A drive carrier in a computer swings on two arms, one at each end; 300 a year. The arm is flat against the carrier's end and turns beside a fixed post, with 3.4 mm from carrier to post.

Datum is the pivot, a shoulder screw of 6 mm diameter; y runs away from the carrier, z up, with the carrier shut. The carrier has M3 threads at y -23.5 and -85.5, both at z -14.

The carrier must stop at 125 degrees, past upright. The post is 11 mm wide, centred on the pivot, and reaches 22 mm above it; its edge facing the carrier is the stop. Something on the arm must meet it there.

Carrier and drives weigh 1.7 kg. At the stop their weight turns each arm with 0.38 Nm. It moves only for service, in dry indoor air.

Three millimetres of S235 steel fills the gap with 0.4 mm to spare and gives an M3 thread six turns. The outline is laser cut, then tapped, tumbled to take off burrs and zinc plated. There are no bends.

The stop is an M3 cap screw with a 5.5 mm head, in a tapped hole 21 mm from the pivot at y -11.1, z -17.8. After 125 degrees its head lies against the post's edge, 19.3 mm above the pivot and below the post's top. The force there is 380 / 19.3 = 20 N.

A 12 mm wide bar joins the two carrier screws. A rounded triangle links it to pivot and stop, with 6 mm of steel around each centre. At a 3.6 mm screw hole the 0.38 Nm gives about 5 MPa, so stiffness and threads set the size, and strength does not. The pivot hole is 6.3 mm, for free turning on the 6 mm shoulder.

CAD program (OpenSCAD, mm):

```openscad
// Hinge arm, drawn flat: x is the brief's y, and y is the brief's z.
// The origin is on the pivot, at mid-thickness.

$fn = 96;

WIDTH = 168;
SIDE_Y = WIDTH / 2;
FLANGE_W = 14;
EAR_W = 11;
M3_LOOSE = 3.6;
SHOULDER_D = 6;
SHOULDER_PLAY = 0.3;
HINGE_Y = SIDE_Y - FLANGE_W + EAR_W / 2;
HINGE_Z = 152;
HINGE_T = 3;
FRAME_OPEN = 125;
ARM_W = 12;
ARM_Z = 138;
ARM_SCREWS = [-10, 52];
STOP_R = 21;
STOP_D = 5.5;
STOP_ANGLE = FRAME_OPEN + acos(-(EAR_W + STOP_D) / 2 / STOP_R);
STOP_Y = STOP_R * cos(STOP_ANGLE);  // from the pivot
STOP_Z = STOP_R * sin(STOP_ANGLE);

screws = [for (y = ARM_SCREWS) [y - HINGE_Y, ARM_Z - HINGE_Z]];

// Circles of diameter d at the places.
module rounds(d, places) {
    for (p = places)
        translate(p) circle(d = d);
}

module arm() {
    linear_extrude(height = HINGE_T, center = true)
        difference() {
            union() {
                offset(r = ARM_W / 2)
                    polygon([screws[1], [STOP_Y, STOP_Z], [0, 0]]);
                hull() rounds(ARM_W, screws);
            }
            rounds(SHOULDER_D + SHOULDER_PLAY, [[0, 0]]);
            rounds(M3_LOOSE, screws);
            rounds(3, [[STOP_Y, STOP_Z]]);  // M3
        }
}

arm();
```
